- Carries the tilt drive through a robot's hollow forearm, from a belt pulley at the rear to a gear at the wrist. A second shaft, 12.7 mm thick, runs inside it.
- Datum: the forearm's front face; distances rearward.
- Ball bearings, 25 mm bore: 0 to 7 and 641 to 648 mm. The bore between them is 32 mm near both ends and wider in the middle.
- Lip seals for a 25 mm shaft: 649 to 656 and 675.5 to 682.5 mm.
- Pulley, 25 mm bore: 687 to 714 mm, with a 3 x 3 x 20 key. The inner shaft's pulley follows at 714.2.
- Gear, 25 mm bore, 10 mm wide, centred 6 mm ahead of the face, with a 3 x 3 x 8 key. A washer turns 11 mm ahead.
- The inner shaft runs in bronze bushes, 19 mm outside and 12 mm long, one at each end.
- Peak torque 8.8 N m, about 120 rpm. Twist shows up at the welding torch. 1,000 a year.

Strength is no issue at 8.8 N m; twist is. So I make the shaft as thick as the forearm allows: 28.575 mm between the bearings, 1.7 mm clear of the 32 mm bore. With a 17.5 mm bore, this length twists by 8,800 x 634 / (80,000 x 56,200) = 1.2 mrad. The thinner ends add 8,800 x 71 / (80,000 x 28,800) = 0.3 mrad, which makes 1.5 mrad from pulley to gear, or 0.09°.

The ends step down to 25.01 mm for bearings, seals, pulley and gear, and the two shoulders, 634 mm apart, locate the bearings. Inside, both ends are bored to 18.96 mm for the bushes, which keep the inner shaft 2.4 mm away from the wall.

Drawn 42CrMo4 tube saves drilling a hole 725 mm deep. It is turned, bored at its ends, given two key seats and ground on its journals. Under the keys, 1.2 mm is left above the bushes; the peak load on a key is only 0.7 kN. The thinnest place is the lip ahead of the gear's key seat, 0.8 mm as drawn and 0.3 mm at its chamfered rim. It carries no torque but can break off under the cutter, so that seat must move 1 mm rearward before the shaft is made, which leaves 1.8 mm.

CAD program (CadQuery, mm):

```python
"""Bend shaft. z runs forward along its axis; the forearm's front face is at z = 630."""

import cadquery as cq

FOREARM = 720
EDGE = 0.5  # lead-in chamfer
PRESS = 0.02
RING_FIT = 0.01

KEY_WIDTH, KEY_HEIGHT = 3, 3  # DIN 6885 A, on the +x side


def key_floor(shaft):
    return shaft / 2 - 0.6 * KEY_HEIGHT


def make_key(length, shaft, z):
    return (
        cq.Workplane("YZ", origin=(key_floor(shaft), 0, z))
        .slot2D(length, KEY_WIDTH, 90)
        .extrude(KEY_HEIGHT)
    )


CASE_BACK = -45
BEARING_BORE, BEARING_WIDTH = 25, 7
COVER_BACK = CASE_BACK - 10
TUBE_BACK = -26
TUBE_END = FOREARM - 90
PULLEY_LENGTH = 27
PULLEY_Z = COVER_BACK - 2  # front end of the shaft pulley
SHAFT_GEAR_Z = TUBE_END + 6  # middle of the gear on the shaft
BUSH_OUTSIDE, BUSH_WIDTH = 19, 12
OUTER_BACK = PULLEY_Z - PULLEY_LENGTH
OUTER_END = SHAFT_GEAR_Z + 4.8
OUTER_KEYS = [(20, 25, PULLEY_Z - 12), (8, 25, SHAFT_GEAR_Z)]  # length, shaft, z

# Radii, and the ends of the thick middle
journal = (BEARING_BORE + RING_FIT) / 2
middle = 28.575 / 2
middle_back = TUBE_BACK + 15
middle_end = TUBE_END - BEARING_WIDTH
seat = (BUSH_OUTSIDE - 2 * PRESS) / 2
bore = 17.5 / 2
taper = seat - bore  # 45 degrees between the bore and the bush seats

part = (
    cq.Workplane("XZ")
    .polyline([
        (journal, OUTER_BACK),
        (journal, middle_back),
        (middle, middle_back),
        (middle, middle_end),
        (journal, middle_end),
        (journal, OUTER_END),
        (seat, OUTER_END),
        (seat, OUTER_END - BUSH_WIDTH),
        (bore, OUTER_END - BUSH_WIDTH - taper),
        (bore, OUTER_BACK + BUSH_WIDTH + taper),
        (seat, OUTER_BACK + BUSH_WIDTH),
        (seat, OUTER_BACK),
    ])
    .close()
    .revolve(360, (0, 0, 0), (0, 1, 0))
)
part = part.faces("<Z or >Z").edges("%CIRCLE").chamfer(EDGE)
part = part.edges("%CIRCLE").edges(cq.selectors.RadiusNthSelector(-1)).chamfer(EDGE)

for length, shaft, z in OUTER_KEYS:
    part = part.cut(make_key(length, shaft, z))

result = part
```
